In a 20 mm hard-anodised cylinder, greased at assembly, this piston drives a gripper's rod with air at up to 0.7 MPa. The cylinder is 17.65 mm long between its front wall and its rear plug, and the stroke must be 4.15 mm, ended by the piston itself at both ends. The front wall has a central hole 11 mm wide at its mouth, and an air port that opens into the first 1.75 mm of the cylinder. The rod ends in a shoulder and an M6 stud 8.5 mm long, with 1.5 mm of plain neck; the piston is tightened on it from the rear to 1.5 N m. It carries an O-ring 15.8 × 2.4 and, behind that, a ring magnet 19 × 12 × 3 that switches outside the cylinder sense. It must also help to keep the rod straight. Yearly need: 1,000.

The two stops fix the length at 17.65 − 4.15 = 13.5 mm. I turn it from brass C360, which runs well on the anodised bore and doesn't disturb the magnet's field.

In front a 14 mm boss, 0.8 mm high, meets the wall and leaves a ring-shaped space for air from the port. The lands are 19.9 mm across and act as the rod's second bearing. Between them the groove's floor is 15.9 mm, which squeezes the O-ring by 0.35 mm, and the O-ring stays behind the port at full stroke.

The M6 thread is blind, with about 1 mm of brass left behind the drill point, so no air leaks along it. A 6.03 mm pilot centres the piston on the stud's neck. The magnet is bonded on an 11.9 mm spigot, and a 10 mm hexagon behind it takes the socket and meets the plug.

The model, in OpenSCAD:

```openscad
// Piston. Along z from the face that bears on the rod's shoulder.

$fn = 96;
eps = 0.01;

M6 = [6, 1, 5];
DRILL_POINT = 140;
LEAD_IN = 0.3;
BORE = 20;
PISTON_D = BORE - 0.1;
PISTON_T = 5.8;
PISTON_L = 13.5;
PISTON_GROOVE_W = 3.15;
PISTON_GROOVE_D = 15.9;
PILOT_D = 6.03;  // centres it on the stud's plain neck
PILOT_L = 1.8;
PISTON_TAPPED = 10;  // M6
PISTON_DRILLED = 11.5;
BOSS_D = 14;  // stops it on the front wall, and lets the air at its face
BOSS_L = 0.8;
MAGNET_BORE = 12;
MAGNET_T = 3;
SPIGOT_D = MAGNET_BORE - 0.1;
SPIGOT_L = MAGNET_T + 0.2;
HEX_AF = 10;  // a socket carries and turns it by this hexagon
HEX_CHAMFER = 1;
PISTON_BACK = BOSS_L + PISTON_T;
HEX_L = PISTON_L - PISTON_BACK - SPIGOT_L;

r = PISTON_D / 2;

// How far a drill's point runs on beyond its full diameter.
function point_height(d) = d / 2 / tan(DRILL_POINT / 2);

// The room of the blind tapped hole with its pilot and lead-in, from z = 0 upward.
module tapped_hole(thread, tapped, drilled) {
    major = thread[0] / 2;
    core = thread[2] / 2;
    pilot = PILOT_D / 2;
    rotate_extrude()
        polygon([
            [0, -eps], [pilot + LEAD_IN, -eps], [pilot + LEAD_IN, 0],
            [pilot, LEAD_IN], [pilot, PILOT_L],
            [major, PILOT_L], [major, tapped],
            [core, tapped], [core, drilled],
            [0, drilled + point_height(2 * core)]
        ]);
}

module body() {
    rotate_extrude()
        difference() {
            polygon([
                [0, 0],
                [BOSS_D / 2 - LEAD_IN, 0], [BOSS_D / 2, LEAD_IN],
                [BOSS_D / 2, BOSS_L],
                [r - LEAD_IN, BOSS_L], [r, BOSS_L + LEAD_IN],
                [r, PISTON_BACK - LEAD_IN], [r - LEAD_IN, PISTON_BACK],
                [SPIGOT_D / 2, PISTON_BACK],
                [SPIGOT_D / 2, PISTON_L - HEX_CHAMFER],
                [SPIGOT_D / 2 - HEX_CHAMFER, PISTON_L],
                [0, PISTON_L]
            ]);
            translate([PISTON_GROOVE_D / 2, BOSS_L + PISTON_T / 2 - PISTON_GROOVE_W / 2])
                square([r, PISTON_GROOVE_W]);
        }
}

difference() {
    body();
    tapped_hole(M6, PISTON_TAPPED, PISTON_DRILLED);
    // Hexagon for the socket
    translate([0, 0, PISTON_L - HEX_L])
        linear_extrude(HEX_L + eps)
            difference() {
                circle(r);
                circle(HEX_AF / 2 / cos(30), $fn = 6);
            }
}
```
